Needed: the middle of a servo motor's body, 20,000 a year. It grips the stator, takes its heat away and joins two end castings whose faces are 70 mm apart. Lengths count from the front end.

- Stator: steel, 74.1 mm js6, 30 mm long, its front edge at 19.5 mm. It reacts 3.8 N m and must be located lengthwise. An M3 set screw at 44 mm, in the middle of the top, locks it.
- End castings: spigots 73.98 mm, 5 mm long, with O-rings.
- Four M4 screws run the whole length, at (21.5, 35.3) mm from the axis and every quarter turn.
- Outlet on top: M2.5 screws 10.6 mm either side of the middle, at 39.5 and 63.5 mm; M4 earth screw 7.3 mm to the right, seen from the front, at 54.4 mm; a rubber collar of 9.6 x 7.6 mm for the phase wires, at 61 mm.
- Frame 80 mm square. M6 mounting screws with 10 mm heads pass the corners, 31.8 mm from both centre planes.

The section is the same from end to end, so it is extruded in 6063-T6 and sawn. No draft is lost from a wall that is 3 mm at the flats.

- The bore is finished to 74 mm JS7, and the heated housing is shrunk onto the stator. At the tightest fit the wall sees about 0.125 / 74 x 70,000 = 118 MPa, away from the screw holes.
- A 73 mm land, 3 mm long, gives the stack a shoulder at 19.5 mm. An undercut clears the corner.
- The same bore size takes both spigots, which lines up the bearings with the stator.
- Eight 4.5 mm channels keep the extrusion symmetric; four carry the body screws.
- The corners are relieved to 5.5 mm from the mounting screws' axes.
- It is anodised black outside. The bore, ends, threads and earth spot stay bare, for the fits and for contact.

CAD program (OpenSCAD, mm):

```openscad
/*
Housing. Z runs rearward from its front end, and Y is up.

A station (..._z) counts from the motor's mounting face, which lies flange_t ahead of the front end.
*/

$fn = 96;
eps = 0.01;

frame = 80;
mount_pcd = 90;
flange_t = 12;
housing_l = 70;
relief_r = 5.5;  // corner reliefs for the mounting screws' heads
body_edge_r = 2;
tie_x = 21.5;
tie_y = 35.3;
tie_hole = 4.5;
bore_d = 74;
// the stator's shoulder
land_d = 73;
land_l = 3;
undercut_h = 0.4;
undercut_l = 2.5;
// way of the phase cores
window_w = 9.6;
window_l = 7.6;
window_r = 2.8;
window_z = 73;
lead_in = 0.5;  // the usual chamfer
stack_z = 31.5;
set_screw_d = 3;
set_screw_z = 56;
block_z = 63.5;
block_screw = [10.6, 12];
earth_x = 7.3;
earth_y = 2.9;

function quarters(x, y) = [[x, y], [-y, x], [-x, -y], [y, -x]];

mount_xy = mount_pcd / 2 * cos(45);
tie_spots = quarters(tie_x, tie_y);
block_spots = [for (a = [-1, 1], b = [-1, 1]) [a * block_screw[0], b * block_screw[1]]];

module rounded_rectangle(w, l, r) {
    offset(r = r)
        square([w - 2 * r, l - 2 * r], center = true);
}

// The frame's square with its corners relieved behind the mounting holes.
module body_outline() {
    pitch = 2 * (mount_xy - relief_r) + frame;
    offset(r = body_edge_r) offset(delta = -body_edge_r)
        difference() {
            square(frame, center = true);
            for (a = [-1, 1], b = [-1, 1])
                translate([a * pitch / 2, b * pitch / 2])
                    rounded_rectangle(frame, frame, relief_r);
        }
}

module housing_section() {
    difference() {
        body_outline();
        // Eight channels keep the extrusion symmetric; the body screws run through four
        for (p = concat(tie_spots, quarters(-tie_x, tie_y)))
            translate(p)
                circle(d = tie_hole);
    }
}

// The housing's bore, from its rear end: the stator's seat, an undercut, its shoulder and the front register.
module bore_steps() {
    bore = bore_d / 2;
    land = land_d / 2;
    shoulder = stack_z - flange_t;
    rotate_extrude($fn = 192)
        polygon([
            [0, housing_l + eps],
            [bore + lead_in, housing_l + eps],
            [bore + lead_in, housing_l],
            [bore, housing_l - lead_in],
            [bore, shoulder + undercut_l],
            [bore + undercut_h, shoulder + 1],
            [bore + undercut_h, shoulder],
            [land, shoulder],
            [land, shoulder - land_l],
            [bore, shoulder - land_l - 2],
            [bore, lead_in],
            [bore + lead_in, 0],
            [bore + lead_in, -eps],
            [0, -eps]
        ]);
}

// Window, M4 earth hole, M2.5 holes and the set screw's hole under the outlet block
module top_openings() {
    translate([0, frame / 2 + eps, 0])
        rotate([90, 0, 0])
            linear_extrude(frame / 4 + eps) {
                translate([0, window_z - flange_t])
                    rounded_rectangle(window_w, window_l, window_r);
                translate([-earth_x, block_z - flange_t + earth_y])
                    circle(d = 4);
                for (p = block_spots)
                    translate([p[0], block_z - flange_t + p[1]])
                        circle(d = 2.5);
                translate([0, set_screw_z - flange_t])
                    circle(d = set_screw_d);
            }
}

difference() {
    linear_extrude(housing_l)
        housing_section();
    bore_steps();
    top_openings();
}
```
